- Gives a 100 g solar toy its grip on smooth floors.
- Hub (datum: its outer face): a flange of 19 mm diameter and 1 mm thickness, then a rim of 18 mm diameter back to 10 mm.
- The axle runs 14.5 mm above the floor.
- The wheel arch has a radius of 16.6 mm about the axle.
- Push: up to 0.27 N, shared by the two driven wheels. Each tyre carries about 0.25 N.
- It must stay on without glue, and a child may pull at it.
- Dry floors, dust and sun.
- Four per toy, so 240,000 a year.

Axle height fixes the outside at 29 mm, and the arch then leaves 2.1 mm above the tread. The grip has to come from the material, so I mould the tyre in soft TPE and keep the tread plain.

It holds by stretch. The bore is 17.4 mm on an 18 mm rim, about 3% under size. A shallow recess in the outer side takes the hub's flange, which keeps the tyre from creeping outward.

A solid ring would be almost 6 mm thick from bore to tread. That would cool slowly and sink. A groove from the inner side leaves about 1.8 mm round the bore and under the tread, and 2.3 mm at the outer side, where it can be seen. The tread is highest at mid-width and falls 0.1 mm to each side, so the mould can part there and the tyre comes free both ways.

The model, in build123d:

```python
"""Tyre. Its outer side lies on z = 0."""

from build123d import *

TYRE_R = 14.5
TYRE_W = 10
TYRE_EDGE = 1.2
HUB_R = 9.5
RIM_R = 9
FLANGE_T = 1
TYRE_STRETCH = 0.3  # its bore is 3% smaller than the rim
TYRE_BORE_R = RIM_R - TYRE_STRETCH
TYRE_WALL = 1.8  # round the groove in its inner side


def turned(points, axis=Axis.Z, plane=Plane.XZ, rounds=()):
    """A profile turned about an axis; rounds are (corner, radius)."""
    with BuildPart() as solid:
        with BuildSketch(plane) as profile:
            Polygon(*points, align=None)
            for corner, radius in rounds:
                fillet(profile.vertices().sort_by_distance(corner)[0], radius)
        revolve(axis=axis)
    return solid.part


edge, inner, outer = TYRE_R - 0.1, TYRE_BORE_R + TYRE_WALL, TYRE_R - TYRE_WALL
with BuildPart() as tyre:
    add(turned([(TYRE_BORE_R + 0.05, -FLANGE_T), (TYRE_BORE_R - 0.05, -TYRE_W), (inner - 0.1, -TYRE_W), (inner + 0.1, -TYRE_WALL - 0.5), (outer - 0.1, -TYRE_WALL - 0.5),
                (outer + 0.1, -TYRE_W), (edge, -TYRE_W), (TYRE_R, -TYRE_W / 2), (edge, -0.2), (outer - 0.3, -0.2), (outer - 0.6, 0), (HUB_R + 0.6, 0),
                (HUB_R - TYRE_STRETCH, -0.4), (HUB_R - TYRE_STRETCH, -FLANGE_T)],
               rounds=[((edge, -TYRE_W), TYRE_EDGE / 2), ((edge, -0.2), TYRE_EDGE)]))

result = tyre.part
```
